- Bridge of a laser cutter's gantry, about 50 kg in all, on rails 1760 mm apart. Keep it light, with sag under 0.3 mm.
- Datum: middle of its top; x along, y rearward, z up.
- Carriages at z −80: M8 bolts from above at x ±750, ±840, y ±40; 6 mm dowels at x ±760, y 0.
- Head's rail: y −37, 24 M4 at 60.
- M5 on top (x; y): idler −765; −48, −26. Drive 752, 924; −12.1. Mirrors −873; −45, −25, 8, 28. Tube −423, 417; 29, 47. Shelf ±130, ±790, ±990; 37. Stops ±733.5; −44.5, −29.5.
- Others on top: M4 657, 693; 7. M3 32; ±6.
- M4: front face x ±800, ±950, z −20; underside x ±950, ±995, y 0; ends (x ±1016) y ±22, z −4.
- 150 a year.

Stiffness for little mass points to a closed aluminium section. I make it 120 mm wide and 80 mm high, with 8 mm decks and 5 mm sides. Its second moment is about 2.7 million mm⁴, so 50 kg spread over 1760 mm bends it 0.19 mm. The section needs its own die, which some 305 m a year justifies.

The thick top deck gives an M5 screw ten threads. It also leaves room for the M4 threads in the ends, which run in the middle of the deck.

The M8 bolts clamp only the lower deck, because a bolt through both would squeeze the hollow. Heads and key go in through 15 mm holes in the top deck.

The rail's 24 threads are drilled through the rail itself, clamped in place, so the two match hole for hole and stay together. The others are drilled in a jig. Then the beam is anodised.

CAD program (CadQuery, mm):

```python
"""Beam."""

import cadquery as cq

PITCH = {3: 0.5, 4: 0.7, 5: 0.8, 6: 1.0, 8: 1.25, 12: 1.75}  # ISO 261
CLEAR = {3: 3.4, 4: 4.5, 5: 5.5, 6: 6.6, 8: 9, 12: 12.5}  # ISO 273
THREAD_DEPTH = {3: 8, 4: 12, 5: 12, 6: 10}
DRILL_POINT = 0.3  # height of a 118 degree point, in diameters
RAIL_PITCH = 60
X_GUIDE = dict(w=15, h=15, length=1400, screws=24, screw=4, bore=7.5, sunk=5.3, block=(34, 61.4, 28), holes=(26, 26), deep=5)
BUFFER_H = 15
STOP_SCREWS = [(-7.5, 18), (7.5, 18)]
HUB = 8
PULLEY_FLANGE = 1.5
X_PULLEY = dict(teeth=30, pitch=3, belt=15, bore=12, hub=24)


def belt_line(pulley):
    """From the face of a pulley's hub to the middle of its belt."""
    return HUB + PULLEY_FLANGE + pulley["belt"] / 2 + 1


def pulley_length(pulley):
    return 2 * belt_line(pulley) - HUB


X_SEAT_SCREWS = [(-11, -13), (11, -13)]
BEAM_W, BEAM_H, BEAM_HALF, BEAM_DECK, BEAM_SIDE = 120, 80, 1016, 8, 5
BEAM_BOLTS, BEAM_DOWEL = [(x, y) for x in (750, 840) for y in (-40, 40)], 760
KEY_WAY_D = 15
DOWEL_SLIP = 6.1
BEAM_END_SCREWS, COVER_SCREWS = (-22, 22), (950, 995)
HOUSING_FLOOR_SCREWS = (-75, 75)
HOUSING_FLOOR_SCREW_Z = -20
LIP_X = (734, 770)
HOUSING_FLOOR_X = (LIP_X[0] + BEAM_HALF) / 2
TUBE_SHELF_SCREWS = [(x, 37) for x in (-990, -790, -130, 130, 790, 990)]
X_RAIL_Y, X_SHAFT_X, X_IDLER_X = -37, 800, -752
X_SHIM = 1.6
X_PULLEY_OUT = X_SHIM + pulley_length(X_PULLEY)  # its hub points away from the bracket, so that the belt runs close to the bearing
X_BRACKET_SEAT = 25
X_BRACKET_Y, X_BRACKET_T = X_RAIL_Y + X_PULLEY_OUT - belt_line(X_PULLEY), X_BRACKET_SEAT + X_SHIM
X_BRACKET_SCREWS = (-48, 124)
X_SENSOR_X = 675
X_SENSOR_Y = -6
X_SENSOR_SCREWS = [(-18, 13), (18, 13)]
LENS_Y = -87
LASER_Y = 70
MIRROR_X = -890
SADDLES = (-405, 435)
FOOT_SCREWS = [(-18, -41), (-18, -23)]
PRISM_BOLT = -17
MIRROR_FOOT_SLOTS = (25, 45)
X_CHAIN = dict(w=23, h=15, inside=(15, 10), pitch=30, bar=12, pin=4, lower=3, bend=4, upper=21, screw=3, holes=(-6, 6), end_screws=0, dividers=())
CHAIN_SCREW_IN = 12
X_CHAIN_X = 20
X_CHAIN_Y = 0
SIDES = (-1, 1)


def row(count, pitch):
    return [(k - (count - 1) / 2) * pitch for k in range(count)]


def holes(d, points, plane, depth):
    return cq.Workplane(plane).pushPoints(points).circle(d / 2).extrude(depth)


def blind_thread(d, point, side):
    """Drilled three pitches deeper than they are tapped."""
    core, drilled = d - PITCH[d], THREAD_DEPTH[d] + 3 * PITCH[d]
    profile = [
        (0, 0),
        (0, d / 2),
        (-side * THREAD_DEPTH[d], d / 2),
        (-side * THREAD_DEPTH[d], core / 2),
        (-side * drilled, core / 2),
        (-side * (drilled + DRILL_POINT * core), 0),
    ]
    return cq.Workplane("XY", origin=point).polyline(profile).close().revolve(360, (0, 0, 0), (1, 0, 0))


def stop_screws(guide, rail_y):
    """Beyond each end of a rail, with y pointing away from it."""
    end = guide["length"] / 2 + 0.5 + BUFFER_H
    return [(s * (end + y), rail_y + x) for s in SIDES for x, y in STOP_SCREWS]


MIRROR_FEET = [(LASER_Y + PRISM_BOLT, -1), (LENS_Y - PRISM_BOLT, 1)]  # y and the way the foot points
ON_BEAM = {  # threads in the beam's top
    "X seat": [(X_IDLER_X + y, X_RAIL_Y + x) for x, y in X_SEAT_SCREWS],
    "X bracket": [(X_SHAFT_X + x, X_BRACKET_Y + X_BRACKET_T / 2) for x in X_BRACKET_SCREWS],
    "mirror feet": [(MIRROR_X - PRISM_BOLT, foot + way * y) for foot, way in MIRROR_FEET for y in MIRROR_FOOT_SLOTS],
    "saddles": [(at + x, LASER_Y + y) for at in SADDLES for x, y in FOOT_SCREWS],
    "sensor": [(X_SENSOR_X + x, X_SENSOR_Y + y) for x, y in X_SENSOR_SCREWS],
    "chain": [(X_CHAIN_X + CHAIN_SCREW_IN, X_CHAIN_Y + y) for y in X_CHAIN["holes"]],
    "rail": [(x, X_RAIL_Y) for x in row(X_GUIDE["screws"], RAIL_PITCH)],  # drilled through the rail itself, which stays with its beam
}
BEAM_THREADS = {
    3: ON_BEAM["chain"],
    4: ON_BEAM["rail"] + ON_BEAM["sensor"],
    5: ON_BEAM["X seat"] + ON_BEAM["X bracket"] + ON_BEAM["mirror feet"] + ON_BEAM["saddles"] + TUBE_SHELF_SCREWS + stop_screws(X_GUIDE, X_RAIL_Y),
}


def bevelled(w, h, c):
    return cq.Workplane("XY", origin=(0, 0, -BEAM_H / 2)).box(2 * BEAM_HALF, w, h).edges("|X").chamfer(c)


BEAM_SIDE_THREADS = [(s * HOUSING_FLOOR_X + x, HOUSING_FLOOR_SCREW_Z) for s in SIDES for x in HOUSING_FLOOR_SCREWS]
BEAM_OUTSIDE, BEAM_INSIDE = bevelled(BEAM_W, BEAM_H, 1.5), bevelled(BEAM_W - 2 * BEAM_SIDE, BEAM_H - 2 * BEAM_DECK, 3)

TOP = cq.Plane.named("XY")
BOTTOM = cq.Plane.named("XY", origin=(0, 0, -BEAM_H))
FRONT = cq.Plane.named("XZ", origin=(0, -BEAM_W / 2, 0))

beam = BEAM_OUTSIDE.cut(BEAM_INSIDE)
for d, points in BEAM_THREADS.items():
    beam = beam.cut(holes(d, points, TOP, -BEAM_DECK))
beam = beam.cut(holes(4, BEAM_SIDE_THREADS, FRONT, -BEAM_SIDE))
for s in SIDES:
    bolts = [(s * x, y) for x, y in BEAM_BOLTS]
    beam = (
        beam.cut(holes(KEY_WAY_D, bolts, TOP, -BEAM_DECK))  # the bolts and their key pass here
        .cut(holes(CLEAR[8], bolts, BOTTOM, BEAM_DECK))
        .cut(holes(DOWEL_SLIP, [(s * BEAM_DOWEL, 0)], BOTTOM, BEAM_DECK))
        .cut(holes(4, [(s * x, 0) for x in COVER_SCREWS], BOTTOM, BEAM_DECK))
    )
    for y in BEAM_END_SCREWS:
        beam = beam.cut(blind_thread(4, (s * BEAM_HALF, y, -BEAM_DECK / 2), s))

result = beam
```
